- Carries the pivots of a sample lid at the rear of its chamber, and stops the lid at 105°.
- Datum: the pivot axis, at the middle of the lid's width.
- The chamber's rear wall lies 15.3 mm in front of the axis. It has 3.4 mm holes for M3 screws, driven from inside, 44 mm to each side and 25 and 72 mm below the axis.
- Two lid arms, 3 mm thick, have their inner faces 60 mm from the middle. Each turns with a shoulder screw, 4 mm in diameter and 4.5 mm long, with its head on the inside. A 0.8 mm nylon washer goes next to the arm and a 0.5 mm wave washer, pressed nearly flat, under the head. Together they brake the lid with 650 N mm.
- At 105° each arm's rounded heel must meet a face 12.3 mm in front of the axis and 39 mm below it.
- A hand pulling on with 12 N, 283 mm from the axis, loads each heel with 44 N.
- 3,000 a year.

Pivots, stops and screw threads all come from one piece of 3 mm steel, laser-cut and bent into a shallow U. That thickness fits three things. The front of the web lies on the chamber wall, so its rear face is 12.3 mm from the axis, where the heels must stop. On each 4.5 mm shoulder it leaves 4.5 - 0.8 - 3 = 0.7 mm for the wave washer. And it holds six turns of M3 thread, so no nuts are needed behind the wall.

The ears stand 118.4 mm apart over their outer faces, which leaves room for the nylon washers. Their holes are 4.2 mm for the 4 mm shoulders.

The web has a tab on each side that reaches 64 mm from the middle, in front of the arms' heels. With 44 N acting 10 mm out, a tab 13 mm high and 3 mm thick sees about 23 MPa (440 / 19.5 mm³), far below what S355 bears. A 3 mm notch parts each tab from the ear above it, so the ear can be bent while the tab stays flat.

The model, in CadQuery:

```python
"""Hinge bracket. Carries the lid's pivots; the two tabs of its web stop the arms' heels."""

import math
import cadquery as cq

DECK = 37
SPACER = 45
BASE_Z = DECK + SPACER


def tan(angle):
    return math.tan(math.radians(angle))


CHAMBER_Y = (27, 267)
HINGE_Y = 285
HINGE_Z = 234.5
HINGE_T = 3
HINGE_W = 118.4
HINGE_PIN = 4
HINGE_SCREWS = [(u, v) for u in (-44, 44) for v in (-25, -72)]
HINGE_OFF = HINGE_Y - CHAMBER_Y[1] - (HINGE_Z - BASE_Z) * tan(1)  # from the chamber's rear wall


def prism(corners, plane, length):
    """An extrusion from the plane, through corners (u, v, radius)."""
    body = cq.Workplane(plane).polyline([c[:2] for c in corners]).close().extrude(length)
    for u, v, r in [c for c in corners if len(c) > 2]:
        middle = plane.toWorldCoords((u, v, length / 2)).toTuple()
        body = body.edges(cq.selectors.NearestToPointSelector(middle)).fillet(r)
    return body


def block(width, y, r):
    """A block from y to the ears, as high as the bends, with its front corners rounded."""
    return (
        cq.Workplane("XY", origin=(0, y, low))
        .box(width, -4 - y, high - low, centered=(True, False, False))
        .edges("|Z and <Y")
        .fillet(r)
    )


t, x, y = HINGE_T, (HINGE_W - HINGE_T) / 2, HINGE_T / 2 - HINGE_OFF
low, high = -34, -17  # ends of the bends
ear = [(y + 1.5 * t, low), (0, low, 3), (0, -15, 6), (4.8, -2, 4), (4.8, 4.8, 4.7), (-4, 4.8, 4.7), (y + 1.5 * t, high)]
web = [(51.4, -80, 4), (51.4, -50, 3), (64, -50, 2), (64, low - t, 2), (51.4, low - t, 1.4), (51.4, low, 1.4), (52.9, low), (52.9, high)]

bends = block(HINGE_W, y - t / 2, 2 * t).cut(block(HINGE_W - 2 * t, y + t / 2, t))
side = prism(ear, cq.Plane.named("YZ", origin=(x - t / 2, 0, 0)), t)
rear = cq.Plane.named("XZ", origin=(0, -HINGE_OFF, 0))
back = prism(web + [(-u, *rest) for u, *rest in web[::-1]], rear, -t)

pivots = cq.Workplane("YZ").circle((HINGE_PIN + 0.2) / 2).extrude(HINGE_W, both=True)
screws = cq.Workplane(rear).pushPoints(HINGE_SCREWS).circle(3 / 2).extrude(-t)

result = (
    bends
    .union(side)
    .union(side.mirror("YZ"))
    .union(back)
    .cut(pivots)
    .cut(screws)
)
```
